Heat from a motor driver chip has to cross into an aluminium bar, and neither face is perfectly flat. This part fills the joint.

Sizes in mm from the axis of the M3 screw that clamps chip and bar together:
- Chip back: 10.1 to each side, 14.7 down, 2.8 up, with a 3.8 hole; 290 mm2 of it is bare copper.
- Bar face: 14.4 down, 5.6 up, flat to 0.02 in 10.
- The next chip's axis is 24 away; the circuit board lies 17.4 below.

Requirements:
- Pass 2 W with a drop of 3 K or less.
- Stand 90 °C under steady screw pressure.
- Survive washing of the soldered assembly.
- Come away cleanly when a chip is replaced.
- Insulation is not needed: both faces are at 0 V.
- 1,600 a year.

Grease would give the thinnest joint, but washing attacks it and it has to be scraped off at repair. A ceramic-filled silicone sheet stays put and peels off.

At 0.3 thick and 1 W/mK, over 290 mm2 of copper, the drop is 2 x 0.0003 / (1 x 0.00029) = 2 K.

The pad is 20.5 wide, 0.15 more than the chip on each side, which leaves 3.5 to the next pad. It is 21 high with the hole 5 above its middle, so it reaches 15.5 down, past the chip's lower edge, and 5.5 up. Ending it level with the tab would leave only 0.9 of sheet above the 3.8 hole, which could tear in handling; now there are 3.6.

A steel-rule die cuts outline and hole in one stroke. The corners have a 0.5 radius.

The part in OpenSCAD (millimetres):

```openscad
// Thermal pad. Origin: the middle of the face on the bar, 5 below the screw's axis; Y points up, Z to the chip.

$fn = 96;

TAB_HOLE = 3.8;
PAD_W = 20.5;
PAD_H = 21;
PAD_T = 0.3;
PAD_HOLE_UP = 5;
CORNER_R = 0.5;

eps = 0.01;

module rounded_rectangle(w, h, r) {
    offset(r = r)
        square([w - 2 * r, h - 2 * r], center = true);
}

module pad() {
    difference() {
        linear_extrude(height = PAD_T)
            rounded_rectangle(PAD_W, PAD_H, CORNER_R);
        translate([0, PAD_HOLE_UP, -eps])
            cylinder(d = TAB_HOLE, h = PAD_T + 2 * eps);
    }
}

pad();
```
